A servo's control board, at up to 8.4 V, lies over a metal tray, and something must keep its soldered legs and screw heads from touching the floor if the floor is pressed in. With the origin at the middle of the case, the tray runs from x = -18.3 to 19.5 and y = -9.2 to 9.2, with 1.6 mm corners and a post of 2.7 mm radius round each of the four points (±18.4, ±8.2). The lowest screw heads are 0.5 mm above the floor. It must stay put through vibration and through opening for service. 6,000 a year are needed.

Only 0.5 mm is free, so this is a film and not a moulded tray. Self-adhesive PET, 0.1 mm thick, insulates 8.4 V easily and leaves 0.4 mm under the screw heads. The adhesive holds it without clips or holes.

A steel-rule die cuts the outline in one stroke. I keep it 0.3 mm inside the tray all round: 37.2 x 17.8 mm overall, with cut-outs of 3 mm radius round the posts. That lets it be laid by hand without an edge riding up the wall. It has no openings, since nothing passes through the floor there.

The part in OpenSCAD (millimetres):

```openscad
// Insulator.

$fn = 96;

LENGTH = 40.8;
WIDTH = 20.2;
SCREW_X = 18.4;
SCREW_Y = 8.2;
CHAMBER_X = -18.3;
POCKET_R = 1.6;  // inside corners of milled pockets
TRAY_WALL = 0.9;
POST_R = 2.7;
FILM_T = 0.1;
BOARD_CLEAR = 0.3;

// The four corners of the case, each reaching this far past its screw.
module corners_plan(radius) {
    for (mx = [0, 1], my = [0, 1])
        mirror([mx, 0]) mirror([0, my])
            translate([SCREW_X, SCREW_Y])
                offset(r = radius) square(2 * radius);
}

// The room in the metal tray, between its four screw posts.
module tray_plan(inset = 0) {
    length = LENGTH / 2 - TRAY_WALL - CHAMBER_X - 2 * POCKET_R;
    width = WIDTH - 2 * (TRAY_WALL + POCKET_R);

    offset(r = POCKET_R - inset)
        difference() {
            translate([CHAMBER_X + POCKET_R, -width / 2])
                square([length, width]);
            corners_plan(POST_R + POCKET_R);
        }
}

linear_extrude(height = FILM_T)
    tray_plan(BOARD_CLEAR);
```
